Hold the rear pin of a small linear actuator that works a sprayer's pump clutch. Measured from the pin, the top of the steel deck that can carry the bracket is 36 mm lower, and its edge is 55 mm toward the machine's middle; a rubber track runs 73 mm below the pin. The actuator's eye turns on a sleeve 10 mm across and 22 mm long, clamped against the bracket's face by an M6 bolt. Its force acts 11 mm in front of that face, along a line that rises 29 degrees toward the machine's middle. It is 174 N in use and 500 N in a stall, both ways. The place is wet and dusty. Yearly need: 400.

The pin hangs outside the deck, over the track, so the bracket has to reach out from a foot. I cut it as one flat L from 6 mm S235 by laser and weld it upright on the deck; no fold is needed.

The foot is a bar 24 mm high. 65 mm of it lies on the deck for the weld, and the rest runs out level to the pin, well above the track. A post 24 mm wide rises from its end, rounded about a 6.6 mm hole for the bolt.

The section at the deck's edge decides the thickness. In a 500 N stall, bending in the plate's plane is 24 N m, or 41 MPa. The force also acts 14 mm off the plate's middle, which adds 6 N m across it, another 42 MPa. With direct load the sum is near 90 MPa, well below S235's yield of 235.

The model, in build123d:

```python
"""Actuator bracket. About the actuator's rear pin."""

import math
from build123d import *

ADD = Mode.ADD
CUT = Mode.SUBTRACT
CLEAR = {3: 3.4, 4: 4.5, 5: 5.5, 6: 6.6, 8: 9, 10: 11, 12: 13.5, 20: 21}  # clearance holes, ISO 273
DECK_T = 3
CHASSIS_TOP = 300
DECK_Z = CHASSIS_TOP + DECK_T
ACTUATOR_AT = Vector(492, -217, 339)
BRACKET_T = 6
PLANES = {"x": Plane.YZ, "y": Plane.XZ, "z": Plane.XY}  # sketches in (y, z), (x, z) and (x, y)


def corners(points):
    """Each corner as (start, middle of its arc, end). A third number rounds it, or chamfers it if negative."""
    spots, out = [Vector(*p[:2]) for p in points], []
    for k, p in enumerate(points):
        here, size = spots[k], p[2] if len(p) > 2 else 0
        u, v = (spots[k - 1] - here).normalized(), (spots[(k + 1) % len(spots)] - here).normalized()
        half = math.radians(u.get_angle(v)) / 2
        leg = size / math.tan(half) if size > 0 else -size
        out.append((here + u * leg, here + (u + v).normalized() * (size / math.sin(half) - size) if size > 0 else None, here + v * leg))
    return out


def outline(points):
    """A flat face through corner points."""
    ends, edges = corners(points), []
    for (start, middle, end), following in zip(ends, ends[1:] + ends[:1]):
        if middle is not None:
            edges.append(Edge.make_three_point_arc(start, middle, end))
        elif (end - start).length > 1e-6:
            edges.append(Edge.make_line(start, end))
        if (following[0] - end).length > 1e-6:
            edges.append(Edge.make_line(end, following[0]))
    return Face(Wire(edges))


def prism(axis, shape, start, end, mode=ADD, edge=0):
    """Extrudes an outline along an axis or a plane's normal; edge rounds its far end."""
    plane, way = PLANES.get(axis, axis) if isinstance(axis, str) else axis, -1 if axis == "y" else 1
    solid = Solid.extrude(plane.offset(way * start) * (outline(shape) if isinstance(shape, list) else shape), plane.z_dir * way * (end - start))
    if edge:
        solid = solid.fillet(edge, solid.faces().sort_by(Axis(plane.origin, plane.z_dir * way * (end - start)))[-1].edges())
    add(solid, mode=mode)


def holes(axis, centres, d, start=-2000, end=2000, mode=CUT):
    """Round holes along an axis; with mode ADD, bosses."""
    plane, way = PLANES[axis], -1 if axis == "y" else 1
    first = plane.offset(min(way * start, way * end))
    add([Solid.make_cylinder(d / 2, abs(end - start), first.shift_origin(first.from_local_coords(c))) for c in centres], mode=mode)


foot = DECK_Z - ACTUATOR_AT.Z
with BuildPart() as bracket:
    prism("x", [(-12, foot, 5), (120, foot), (120, foot + 24, 5), (12, foot + 24, 5), (12, 12, 12), (-12, 12, 12)], 0, BRACKET_T)
    holes("x", [(0, 0)], CLEAR[6])

result = bracket.part
```
